A drone's computer is cooled by outside air, which may bring rain. We need the floor that closes this air duct above the electronics and passes the computer's heat up into a finned heat sink.

The duct's opening is 47 mm along the aircraft and 112.7 mm across. Take its centre as the datum. The computer's hot face, 42 × 42 mm, lies centred under the floor and gives off 12 W. The heat sink's base, 42 mm along by 56 mm across, lies centred on top. Both are bonded on with conductive adhesive. The fan's 2 mm lead has to pass through, 44 mm to one side of the centre, without letting water down.

The duct's plastic walls come down over the floor in assembly and vary by a few tenths, so the joint all round must be soft. Make 5,000 a year.

Heat has to cross the floor and water must not, so a plain metal sheet does both. In 1 mm aluminium 5052, 12 W through 42 × 42 mm costs 12 × 0.001/(138 × 0.00176) = 0.05 K, so more conductivity would gain nothing. The alloy also stands up to wet air.

The plate is 45.2 × 110.9 mm. That leaves 0.9 mm to the walls on every side, room for a rubber edge channel that the walls squeeze as they come down. The corners have a radius of 1.5 mm, so that the channel can follow them.

A 6 mm hole, 44 mm from the centre, takes a standard slit grommet for the 2 mm lead. Rain would seep through the slit and run down the lead, so both are sealed with a dab of neutral-cure silicone once the lead is in, before the walls come down. The hole lies clear of the heat sink, whose edge is 28 mm out. Outline and hole are blanked in one stroke, and the flat faces need no machining for the adhesive.

The model, in FreeCAD:

```python
"""Duct floor. Bonded between computer and heat sink with conductive adhesive.

x runs along the aircraft, and the centre of the duct's opening lies at x = -78, y = 0. The underside is z = 0.
"""

import math
import FreeCAD as App
import Part
from FreeCAD import Vector

DRAFT = 1.0
WALL = 2.0
FLIGHT_Z = 5
BOARD_T = 1.6
NOSE = [(-130, 36), (-105, 59), (-29.4, 59)]
FAN_X = -78
COMPUTER_H = 10
STANDOFF_L = 20
DUCT_FROM = -101.5
DUCT_TO = -54.5
DUCT_T = 1
DUCT_GROMMET = (FAN_X, -44)
DUCT_Z = FLIGHT_Z + BOARD_T + STANDOFF_L + COMPUTER_H
DUCT_HALF = NOSE[-1][1] - WALL - DUCT_Z * math.tan(math.radians(DRAFT))

DUCT_FLOOR, DUCT_CORNER, DUCT_HOLE = (DUCT_FROM + 0.9, DUCT_TO - 0.9, 0.9 - DUCT_HALF, DUCT_HALF - 0.9), 1.5, 6

x0, x1, y0, y1 = DUCT_FLOOR
floor = Part.makeBox(x1 - x0, y1 - y0, DUCT_T, Vector(x0, y0, 0))
floor = floor.makeFillet(DUCT_CORNER, [e for e in floor.Edges if e.BoundBox.ZLength > DUCT_T / 2])
floor = floor.cut(Part.makeCylinder(DUCT_HOLE / 2, DUCT_T + 2, Vector(*DUCT_GROMMET, -1)))

result = floor
Part.show(result)
```
